- Inner half of a telescopic guide that keeps a small compression spring straight while both its supports tilt.
- Datum: the face where the spring's end rests; lengths run along the spring.
- Spring: 5.6 mm outside, 4.0 mm inside, 22 mm free. It works from 15.9 to 12.9 mm with up to 31 N.
- Behind the datum, a steel finger has a 90° conical cup with its point 3.0 mm back. The finger rocks 14° about this seat. Its face lies 1.5 mm back and rounds at R2.2 into an arm 3 mm above the axis.
- Ahead, a brass sleeve with a 2.1 mm bore slides over the rod. Its mouth is 11.5 mm away with the spring free and 2.4 mm at full compression; its bore then ends at 12.9 mm.
- Greased, 2 million strokes. One per gripper, 1,000 a year.

Two positions fix the length. With the spring free the rod must already be in the sleeve, 11.5 mm away; fully compressed it must stop short of the bore's end at 12.9 mm. At 12.4 mm it enters by 0.9 mm and keeps 0.5 mm at the bottom.

It is turned from 303 stainless bar, which cuts cleanly and slides well in brass. The rod is 2 mm across, for 0.1 mm of play.

The back is a ball of 1.2 mm radius that rocks in the cone. A short neck holds the 5.2 mm spring plate away from the finger, and the plate's chamfer clears the R2.2 corner. A 3.8 mm spigot centres the spring's end coil. It is 1.5 mm long, so the sleeve's mouth never reaches it.

The part in CadQuery (millimetres):

```python
"""Guide rod."""

import cadquery as cq

ball_r, ball_neck = 1.2, 0.6
plate_d, plate_t, plate_chamfer = 5.2, 0.7, 0.4
guide_d, guide_chamfer = 3.8, 0.3
spigot_l, rod_d, rod_l = 1.5, 2, 12.4
plate_top = ball_neck + plate_t


def guide_end(length):
    """Ball end about the origin, spring plate, and a spigot of that length inside the spring."""
    neck = cq.Workplane("XY").circle(ball_r).extrude(plate_top)
    plate = (
        cq.Workplane("XY", origin=(0, 0, ball_neck))
        .circle(plate_d / 2)
        .extrude(plate_t)
        .edges("<Z")
        .chamfer(plate_chamfer)
    )
    spigot = (
        cq.Workplane("XY", origin=(0, 0, plate_top))
        .circle(guide_d / 2)
        .extrude(length)
        .edges(">Z")
        .chamfer(guide_chamfer)
    )
    ball = cq.Workplane("XY").sphere(ball_r, angle1=-90, angle2=0)
    return neck.union(plate).union(spigot).union(ball)


end = guide_end(spigot_l)
rod = (
    cq.Workplane("XY", origin=(0, 0, plate_top))
    .circle(rod_d / 2)
    .extrude(rod_l)
    .edges(">Z")
    .chamfer(guide_chamfer)
)

result = end.union(rod)
```
